Each motor has two cable sockets that must stay sealed whether the plug is in or out. Heights are from the underside of the socket's flange.
- Socket: flange 39 square, screws 30 apart both ways, neck 29.5, thread 32 in diameter from 9.5 up to the top at 22.5; body below the flange 26 in diameter.
- Seat: flat, about 39.5 square, with a 34 square opening and a boss in each corner. Collars of 5 mm round the screws hold the flange 1.6 above it.
- Seal the flange to its seat, and close the socket when no plug is fitted.
- The closure must come off by hand with oily gloves and must not get lost.
- Oil, coolant, and about 90 °C at the seat.
- 24,000 a year.

The flange needs a gasket and the socket needs a cap, so I make them one nitrile moulding joined by a tether. The socket's screws then hold the cap to the motor for good, and there is one part to fit. Nitrile stands the oil; 90 °C is near the top of its comfortable range.

The gasket is 2 thick and gets squeezed to 1.6. It is 40 square with a 33 bore, and its 5.2 holes fit round the collars, so rubber surrounds each screw on all sides.

The cap's bore is 31.2 on the 32 thread, and that 0.8 of stretch holds it on. Its skirt is 36 outside and starts at 8.5, so it covers the whole thread. A tab 8 wide reaches 27.5 from the centre for a gloved thumb. The tether, 7 wide and 1.5 thick, is moulded in the bow it takes with the cap on, so it does not pull the cap off.

CAD program (FreeCAD, mm):

```python
"""Dust cap. Cap, tether and the socket's gasket are one moulding. Its origin is the underside of the socket's flange."""

import math
import FreeCAD as App
import Part
from FreeCAD import Vector

LEAD_IN = 0.5
GASKET_T, GASKET_GAP = 2, 1.6
PEDESTAL_CORNER = 3
STOP_D = 5  # collars round the socket's screws set the gasket's squeeze
SOCKET_W = 39
SOCKET_HOLES = 30
SOCKET_GASKET_W = 40
SOCKET_THREAD_D = 32
SOCKET_H = 22.5
SOCKET_GASKET_BORE = 33
CAP_D, CAP_FROM, CAP_GRIP, LID_D, LID_T = 36, 8.5, 0.8, 39.5, 2
LID_RING, LID_RING_DEPTH = (28, 32), 0.6
TAB_W, TAB_REACH = 8, 27.5
TETHER_W, TETHER_T, TETHER_BULGE, LID_BLEND = 7, 1.5, 6.6, 3


def corners(w, h):
    return [(w / 2, h / 2), (-w / 2, h / 2), (-w / 2, -h / 2), (w / 2, -h / 2)]


def ring(points):
    """A closed outline through points (radius, height), revolved about Z."""
    wire = Part.makePolygon([Vector(r, 0, z) for r, z in points + points[:1]])
    return Part.Face(wire).revolve(Vector(0, 0, 0), Vector(0, 0, 1), 360)


def blended_strip(d, reach, width, z, height):
    """A disc with a round-ended strip that runs from it along x."""
    disc = Part.makeCylinder(d / 2, height, Vector(0, 0, z))
    end = reach - math.copysign(width / 2, reach)
    a, b = Vector(end, -width / 2, z), Vector(end, width / 2, z)
    sides = Part.makePolygon([b, Vector(0, width / 2, z), Vector(0, -width / 2, z), a])
    tip = Part.Arc(a, Vector(reach, 0, z), b).toShape()
    strip = Part.Face(Part.Wire(sides.Edges + [tip])).extrude(Vector(0, 0, height))
    plan = disc.fuse(strip).removeSplitter()
    joints = [e for e in plan.Edges
              if abs(math.hypot(e.CenterOfMass.x, e.CenterOfMass.y) - d / 2) < 0.01
              and abs(e.CenterOfMass.y) > 1 and e.BoundBox.ZLength > height / 2]
    return plan.makeFillet(LID_BLEND, joints)


top, bore, foot = SOCKET_H + LID_T, (SOCKET_THREAD_D - CAP_GRIP) / 2, -(GASKET_GAP + TETHER_T) / 2

# the tether is moulded in the bow in which it sits
x, middle = -SOCKET_W / 2, (top + foot) / 2
centre = Vector(x, 0, middle)
outer_bow = Part.Ellipse(Vector(x, 0, top), Vector(x - TETHER_BULGE, 0, middle), centre)
inner_bow = Part.Ellipse(Vector(x, 0, top - TETHER_T), Vector(x - TETHER_BULGE + TETHER_T, 0, middle), centre)
foot_end = Part.LineSegment(Vector(x, 0, foot), Vector(x, 0, foot + TETHER_T)).toShape()
lid_end = Part.makePolygon([
    Vector(x, 0, top - TETHER_T),
    Vector(x + 2, 0, top - TETHER_T),
    Vector(x + 2, 0, top),
    Vector(x, 0, top),
])
bow = Part.Face(Part.Wire(
    [outer_bow.toShape(0, math.pi), foot_end, inner_bow.toShape(0, math.pi)] + lid_end.Edges
))
tether = bow.extrude(Vector(0, TETHER_W, 0)).fuse(bow.extrude(Vector(0, -TETHER_W, 0))).removeSplitter()
tether = tether.common(blended_strip(LID_D - 1, -LID_D, TETHER_W, -top, 3 * top))

lid = blended_strip(LID_D, TAB_REACH, TAB_W, SOCKET_H, LID_T)
cap = tether.fuse(lid).removeSplitter()

wall = ring([(bore + LEAD_IN, CAP_FROM), (CAP_D / 2 - 0.2, CAP_FROM), (CAP_D / 2, SOCKET_H), (bore, SOCKET_H), (bore, CAP_FROM + 1)])
rim = [e for e in wall.Edges
       if isinstance(e.Curve, Part.Circle) and abs(e.Curve.Radius - (CAP_D / 2 - 0.2)) < 0.01]
wall = wall.makeFillet(0.5, rim)
cap = cap.fuse(wall).removeSplitter()

inner, outer = LID_RING[0] / 2, LID_RING[1] / 2
cap = cap.cut(ring([(inner, top), (inner + 0.2, top - LID_RING_DEPTH), (outer - 0.8, top - LID_RING_DEPTH), (outer, top)]))

# the gasket frame goes round the socket and its four screws
gasket_z = -(GASKET_GAP + GASKET_T) / 2
gasket = Part.makeBox(
    SOCKET_GASKET_W, SOCKET_GASKET_W, GASKET_T,
    Vector(-SOCKET_GASKET_W / 2, -SOCKET_GASKET_W / 2, gasket_z),
)
gasket = gasket.makeFillet(PEDESTAL_CORNER, [e for e in gasket.Edges if e.BoundBox.ZLength > GASKET_T / 2])
holes = [Part.makeCylinder(SOCKET_GASKET_BORE / 2, GASKET_T, Vector(0, 0, gasket_z))]
for hx, hy in corners(SOCKET_HOLES, SOCKET_HOLES):
    holes.append(Part.makeCylinder(STOP_D / 2 + 0.1, GASKET_T, Vector(hx, hy, gasket_z)))
gasket = gasket.cut(holes)

result = cap.fuse(gasket).removeSplitter()
Part.show(result)
```
